A thin drive shaft in a robot's forearm must plug into its neighbours at both ends, so that wrist and motor can each be taken off alone, and the same sleeve makes both joints. Every shaft end has a 20 mm long outside spline (module 0.5, 20 teeth, 25°); at the front two such ends face each other 1 mm apart inside an 18 mm bore that turns at another speed, and at the rear the sleeve is held in a 16 mm clamp bore on the motor. The drive peaks at 12 N m and 4,350 rpm, and 800 sleeves are needed a year.

One plain sleeve serves both places if its outside is 16 mm: that fits the clamp and leaves 1 mm all round in the 18 mm bore.

The spline runs right through, so a broach can be drawn from end to end and no blind corner remains. At the front its 32 mm cover 15 mm of one shaft, the 1 mm gap and 16 mm of the other. After the lead-ins about 11 mm of full teeth remain on the shorter side, and press with 12,000 / (5 × 20 × 1 × 11) = 11 MPa, low enough for a joint that is plugged by hand and greased.

The wall outside the teeth is about 2.4 mm, and 12 N m twists it with some 19 MPa. I use 42CrMo4 bar that is already tempered, so nothing distorts after broaching. Both mouths have a lead-in to help the teeth find each other. In front, retaining compound fixes the sleeve to one shaft and the other end stays free.

CAD program (OpenSCAD, mm):

```openscad
// Spline sleeve.

$fn = 96;

LEAD = 0.5;  // lead-in chamfer
SPLINE_MODULE = 0.5;
SPLINE_ANGLE = 25;
SPLINE_TEETH = 20;

MUFF_D = 16;
MUFF_L = 32;

eps = 0.01;

// The inner, pitch and outer radius of the socket
spline_radii = [for (k = [-1, 0, 1.1]) SPLINE_MODULE * (SPLINE_TEETH / 2 + k)];

function polar(r, angle) = r * [cos(angle), sin(angle)];

// Involute angle at radius r, in degrees
function unwound(r) =
    let (angle = acos(min(spline_radii[1] * cos(SPLINE_ANGLE) / r, 1)))
    tan(angle) * 180 / PI - angle;

// Points of the arc from a through b to c
function arc(a, b, c, steps = 12) =
    let (
        u = b - a,
        v = c - a,
        centre = a + [v.y * (u * u) - u.y * (v * v), u.x * (v * v) - v.x * (u * u)] / (2 * cross(u, v)),
        r = norm(a - centre),
        start = atan2(a.y - centre.y, a.x - centre.x),
        end = atan2(c.y - centre.y, c.x - centre.x),
        sweep = (end - start + 540) % 360 - 180
    )
    [for (i = [0 : steps]) centre + polar(r, start + sweep * i / steps)];

// Three points on a flank of tooth k, on its side s, counterclockwise
function spline_flank(k, s) =
    let (half = 90 / SPLINE_TEETH + unwound(spline_radii[1]))
    [for (i = s < 0 ? [0, 1, 2] : [2, 1, 0])
        let (r = spline_radii[i])
        polar(r, 360 * k / SPLINE_TEETH + s * (half - unwound(r)))];

module spline_profile() {
    polygon([
        for (k = [0 : SPLINE_TEETH - 1], s = [-1, 1])
            let (flank = spline_flank(k, s))
            each arc(flank[0], flank[1], flank[2])
    ]);
}

// The lead-in of a splined socket that opens upwards at z = 0
module socket_mouth() {
    inner = spline_radii[0];
    outer = spline_radii[2];
    depth = outer + LEAD - inner + 1;
    translate([0, 0, -depth])
        cylinder(h = depth + eps, r1 = inner - 1, r2 = outer + LEAD + eps);
}

module muff() {
    r = MUFF_D / 2;
    rotate_extrude()
        polygon([
            [0, 0], [r - LEAD, 0], [r, LEAD],
            [r, MUFF_L - LEAD], [r - LEAD, MUFF_L], [0, MUFF_L]
        ]);
}

difference() {
    muff();
    translate([0, 0, -eps])
        linear_extrude(height = MUFF_L + 2 * eps)
            spline_profile();
    translate([0, 0, MUFF_L])
        socket_mouth();
    mirror([0, 0, 1])
        socket_mouth();
}
```
